Under a drone's motor, something must keep the shaft from being pulled up out of its lower bearing by the propeller.

- Shaft end: 12 mm across with an M5 thread, 0.3 mm inside the bearing's lower face. An M5 button-head screw, head 9.5 across, comes from below.
- Bearing: the inner ring's face runs from 12 to 15.8 mm across. The seal and the outer ring beyond it stand still and must not be touched.
- Housing: a 21 mm hole surrounds the place.
- Load: 150 N along the shaft, besides the screw's own pull.
- It turns with the shaft at up to 4,800 rpm and must not rust, as damp gets in.
- 480 a year.

The screw's head is smaller than the shaft, so it can't reach the bearing ring by itself. A thick washer has to bridge the gap.

Its outside is 15.0 mm. The bore is 5.5, a normal clearance for M5, and lets it shift by 0.25, and nothing on the part centres it. Its edge reaches 7.75 from the axis at most, inside the inner ring's 7.9 and clear of the seal. An outside of 15.5 would cover 76 mm2 of the ring's face, but shifted, its edge would lie 8.0 from the axis, 0.1 past the inner ring and over the seal. At 15.0 it still covers 64 mm2.

It is 2.5 mm thick. The propeller's 150 N shears it round the head with 150 / (3.14 x 9.5 x 2.5) = 2 MPa. The thickness is there for the screw's pull, so that the ring stays flat when it is tightened. The shaft ends 0.3 mm short, so that pull goes into the bearing ring.

I turn it from 303 stainless bar, drill it and part it off. It needs no second operation and no coating that could flake into the bearing.

CAD program (FreeCAD, mm):

```python
"""Shaft retainer. z = 0 is the top of the housing that the motor stands on; the bearing's lower face, which the ring presses from below, is at z = -2.5."""

import FreeCAD as App
import Part
from FreeCAD import Vector

CLEAR = {3: 3.4, 4: 4.5, 5: 5.5, 6: 6.6}
BEARING_Z = (-2.5, 34)
RETAINER_D = 15  # shifted by its bore's play of 0.25, it still stays on the inner ring, which is 15.8 across


def ring(bore, outside, start, end):
    base = Vector(0, 0, start)
    return Part.makeCylinder(outside / 2, end - start, base).cut(Part.makeCylinder(bore / 2, end - start, base))


retainer = ring(CLEAR[5], RETAINER_D, BEARING_Z[0] - 2.5, BEARING_Z[0])

result = retainer
Part.show(result)
```
